Datum for all sizes: hand base on the wrist axis; x to the elbow, y to the palm, z to the thumb.

- Closes the palm side of a prosthetic hand, from a 50 mm round wrist rim at x = 0 to the knuckles at x = −83. The back cover ends at y = 7.4.
- The frame behind it has its face at y = 10, with M2 threads 3 mm deep at (x, z) = (−47, −23), (−21, −10) and (−23, 3). The heads of three M2 screws, 3.8 mm across and 2 mm high, stand on that face at (−52, −17.7), (−52, 17.7) and (−8.5, −6.5).
- Carries a rubber grip pad, 23 x 46 x 2.2 mm, with its back at (−66, 13.9, 0).
- A thumb mount, 22.2 mm long, stands on the frame round x = −36, z = 24. The thumb is on it before the cover, which slides in from the little finger's side, 5.6 mm above its seat, and then drops.
- A soft sleeve round the thumb's root ends in a lip 1.5 mm thick, standing out 1 mm. When the thumb swings sideways, the sleeve pulls the lip with 0.2 N/mm on the side toward the palm's middle. The lip must stay in, yet come out by hand.
- Sweat and knocks; 250 a year.

The lip is the hard part: a plain edge would let it slip out when the thumb swings. On the side toward the palm's middle an undercut trough therefore hangs under the cover's edge, with walls 1 mm thick. It wraps the lip from below and rises behind the sleeve's wall. Elsewhere the lip buttons under plain edges: this cover's toward the wrist and the knuckles, and the back cover's on the thumb's outer side, where this cover is open.

That undercut, and 250 a year, point to powder printing in PA12, which needs neither slides nor tooling.

The skin is 1.8 mm thick and starts at y = 7.7, leaving 0.3 mm to the back cover. Three bosses, 6.6 mm across, stand on the frame. The screw heads sit at y = 12 in 4.2 mm counterbores, so M2 x 5 screws use the full 3 mm of thread. The frame's own screw head at (−52, 17.7) reaches into the trough's floor, which is therefore cut through there, 4.4 mm across, with 0.3 mm to spare round the head.

The grip pad lies in a recess with 0.2 mm of play all round, and the wall is thickened behind it. A notch 28.2 mm long lets the thumb mount through, with 1.5 mm to spare toward the wrist and 4.5 mm toward the knuckles.

The model, in build123d:

```python
"""Palm cover."""

import math
from bisect import bisect
from functools import cache
from itertools import accumulate
from build123d import *

SIDE_PLAY = 0.1
PRINT_PLAY = 0.3
SWING_AT = (-36, 22, 24)
HUB_L = 14
MOUNT_LUG = 4
GAITER_WALL = 1.2
GAITER_LIP = 1
LIP_T, GROOVE_WALL, GROOVE_END = 1.5, 1, 22  # toward the palm's middle, where the swing pulls on it, a groove of the palm cover traps the lip
GAITER_ROWS = ((-2, -49, -22.5, 11.5, 30, (4, 2.6)), (1, -50, -21, 11, 33, (4, 2.6)), (8, -52, -18, 10, 39.5, (5, 2.6)), (20, -52, -17.5, 9, 39.5, (3.6, 2.8)), (30, -51, -19, 9, 37, 2.7), (38, -46, -22, 11.5, 32, 2.4), (44, -40, -28, 16, 27, 2.2))
PALM_ROWS = (
    (-83.5, -40.5, 40.5, -14.5, 12.5, (3.2, 6), 0),
    (-72, -41.5, 41.5, -14.5, 16.5, (2.9, 6), 0),
    (-58, -41, 42, -15, 19.5, (2.7, 4.5), 0),
    (-42, -39, 40, -18, 21.5, (2.6, 3), 0),
    (-26, -36, 38, -22, 22.5, (2.4, 2.5), 0),
    (-15, -32, 35, -23.5, 23.5, 2.2, 0),
    (-6, -27, 28.5, -24.5, 24.5, 2, 0),
    (0, -25, 25, -25, 25, 2, 0),
)
COVER_WALL = 1.8
COVER_SPLIT = 7.4
COVER_GAP = 0.3
PALM_PAD_AT, PALM_PAD = (-66, 13.9, 0), (23, 46, 2.2)
PALM_SCREWS, PALM_SCREW_SEAT = ((-47, -23), (-21, -10), (-23, 3)), 12
CHASSIS_FACE = 10
SPINE = ((-52, 17.7), (-12, 15.6))
COVER_PILLARS = ((SPINE[0][0], -SPINE[0][1]), SPINE[0], (-8.5, -6.5))
TO_PALM = Rot(-90, 0, 0)
TO_BACK = Rot(90, 0, 0)
LUG_X = HUB_L / 2 + SIDE_PLAY


def oblong(frame, length, width, r=None):
    """A rectangle with round corners; without r, with round ends."""
    with BuildSketch() as s:
        RectangleRounded(length, width, r) if r else SlotOverall(length, width)
    return frame * s.sketch


def disc(frame, d):
    with BuildSketch() as s:
        Circle(d / 2)
    return frame * s.sketch


def bore(frame, d, depth):
    """A hole from the frame's origin, down its Z."""
    extrude(disc(frame, d), -depth, mode=Mode.SUBTRACT)


def cross_section(z0, z1, low, high, n_high, n_low, mid):
    """Two half superellipses across X, from z0 to z1; heights count toward -Y."""
    z, half, edges = (z0 + z1) / 2, (z1 - z0) / 2, []
    for rise, power in ((high - mid, n_high), (low - mid, n_low)):
        turns = [k * math.pi / 400 for k in range(401)]
        fine = [Vector(0, -mid - rise * round(math.sin(t), 12) ** (2 / power), z + half * math.copysign(abs(math.cos(t)) ** (2 / power), math.cos(t))) for t in turns]
        run = [0, *accumulate((b - a).length for a, b in zip(fine, fine[1:]))]
        spots = [(bisect(run, s := run[-1] * k / 12) - 1, s) for k in range(1, 12)]
        points = [fine[0], *(fine[i] + (fine[i + 1] - fine[i]) * ((s - run[i]) / (run[i + 1] - run[i])) for i, s in spots), fine[-1]]
        ways = [Vector(0, -side * rise, 0).normalized() * (run[-1] / 12) for side in (1, -1)]
        edges.append(Edge.make_spline(points, ways, parameters=list(range(13)), scale=False))
    return Wire(edges)


def rounded(row, depth, how):
    """Rows that close an end over depth, as a "dome" or "flat" with an edge of that radius."""
    x, z0, z1, low, high, n_high, n_low, mid = row
    z, out = (z0 + z1) / 2, []
    for f in (0.12, 0.2, 0.3, 0.4, 0.5, 0.6, 0.7, 0.8, 0.87, 0.93, 0.97, 0.99, 1):
        k, edge = (f, 0) if how == "dome" else (1, abs(depth) * (1 - f))
        out.append((x + depth * (1 - math.sqrt(1 - f * f)), z + (z0 - z) * k + edge, z + (z1 - z) * k - edge, mid + (low - mid) * k + edge, mid + (high - mid) * k - edge, n_high, n_low, mid))
    return out


def even(rows, count):
    """Rows at even steps, on curves that pass through the given ones and never overshoot them."""
    steps = [math.hypot(b[0] - a[0], max(abs(v - u) for u, v in zip(a[1:5], b[1:5]))) for a, b in zip(rows, rows[1:])]
    rates = [[(v - u) / h for u, v in zip(a, b)] for a, b, h in zip(rows, rows[1:], steps)]
    slopes = [rates[0], *([2 * p * q / (p + q) if p * q > 0 else 0 for p, q in zip(a, b)] for a, b in zip(rates, rates[1:])), rates[-1]]
    out = []
    for i in range(count):
        s, k = i * sum(steps) / (count - 1), 0
        while k < len(steps) - 1 and s > steps[k]:
            s, k = s - steps[k], k + 1
        t, h = s / steps[k], steps[k]
        out.append([(1 + 2 * t) * (1 - t) ** 2 * a + t * (1 - t) ** 2 * h * p + t * t * (3 - 2 * t) * b + t * t * (t - 1) * h * q for a, b, p, q in zip(rows[k], rows[k + 1], slopes[k], slopes[k + 1])])
    return out


@cache
def body(rows, wall=0.0, start=None, end=None, spine=Pos, count=24):
    """A smooth solid through rows; with wall, the room inside it. start and end: (depth, how) closes that end. spine places the section at x."""
    rows = [(*r[:5], *(r[5] if isinstance(r[5], tuple) else (r[5], r[5])), r[6] if len(r) > 6 else (r[3] + r[4]) / 2) for r in rows]
    near = [(rows[max(k - 1, 0)], rows[min(k + 1, len(rows) - 1)]) for k in range(len(rows))]
    rows = [(r[0], *(r[i] + wall * math.hypot(1, (b[i] - a[i]) / (b[0] - a[0])) * (1 if i % 2 else -1) for i in range(1, 5)), *r[5:]) for r, (a, b) in zip(rows, near)]
    for side, how in ((1, start), (-1, end)):
        first, *rest = rows[::side]
        first = (first[0] + side * (wall if how else -bool(wall)), *first[1:])
        rows = ((rounded(first, side * max(how[0] - wall, 1), how[1]) if how else [first]) + rest)[::side]
    return Solid.make_loft([spine(r[0]) * cross_section(*r[1:]) for r in even(rows, count)])


def root_spine(y):
    """The gaiter's root rises from the palm along y."""
    return Plane((0, y, 0), x_dir=(0, -1, 0), z_dir=(1, 0, 0)).location


def palm_skin(wall=0.0):
    return body(PALM_ROWS, wall, start=(4, "flat"), count=36)


def gaiter_root(wall=0.0):
    return body(GAITER_ROWS, wall, spine=root_spine, count=16)


@cache
def palm_shell():
    with BuildPart() as p:
        add(palm_skin())
        add(palm_skin(COVER_WALL), mode=Mode.SUBTRACT)
    return p.part


def gaiter_trough():
    """Hangs under the palm cover's edge round the gaiter's lip, and rises behind the gaiter's wall, so that the lip can't slip inward."""
    outer, inner, floor = -GAITER_LIP - SIDE_PLAY, GAITER_WALL + SIDE_PLAY, COVER_WALL + LIP_T + 2 * SIDE_PLAY
    with BuildPart() as groove:
        add(gaiter_root(outer))
        add([gaiter_root(inner), palm_skin(floor)], mode=Mode.SUBTRACT)
    with BuildPart() as p:
        add(gaiter_root(outer - GROOVE_WALL))
        add(palm_skin(PRINT_PLAY), mode=Mode.INTERSECT)
        add([gaiter_root(inner + GROOVE_WALL), palm_skin(floor + GROOVE_WALL)], mode=Mode.SUBTRACT)
        split(bisect_by=Plane.XY.offset(GROOVE_END), keep=Keep.BOTTOM)
        add(groove.part, mode=Mode.SUBTRACT)
        x, z = COVER_PILLARS[1]
        bore(Pos(x, CHASSIS_FACE, z) * TO_BACK, 4.4, 2.5)  # clears the cover screw's head
    return p.part


pad = Pos(PALM_PAD_AT) * TO_PALM
with BuildPart() as inside:
    for x, z in PALM_SCREWS:
        extrude(disc(Pos(x, CHASSIS_FACE, z) * TO_PALM, 6.6), 16)
    extrude(oblong(pad * Pos(0, 0, -1.4), PALM_PAD[0] + 3, PALM_PAD[1] + 3, 7.5), 6)
    add(palm_skin(COVER_WALL / 2), mode=Mode.INTERSECT)
with BuildPart() as p:
    add(palm_shell())
    split(bisect_by=Plane.XZ.offset(-COVER_SPLIT - COVER_GAP), keep=Keep.BOTTOM)
    add(inside.part)
    add(gaiter_root(), mode=Mode.SUBTRACT)
    extrude(oblong(Pos(SWING_AT) * Pos(-1.5, 0), 2 * (LUG_X + MOUNT_LUG) + 6, 40, 1), 20, mode=Mode.SUBTRACT)  # the notch passes the thumb mount
    add(gaiter_trough())
    extrude(oblong(pad, PALM_PAD[0] + 0.4, PALM_PAD[1] + 0.4, 6.2), 6, mode=Mode.SUBTRACT)
    for x, z in PALM_SCREWS:
        bore(Pos(x, 30, z) * TO_PALM, 4.2, 30 - PALM_SCREW_SEAT)
        bore(Pos(x, 30, z) * TO_PALM, 2.4, 30 - CHASSIS_FACE)

result = p.part
```
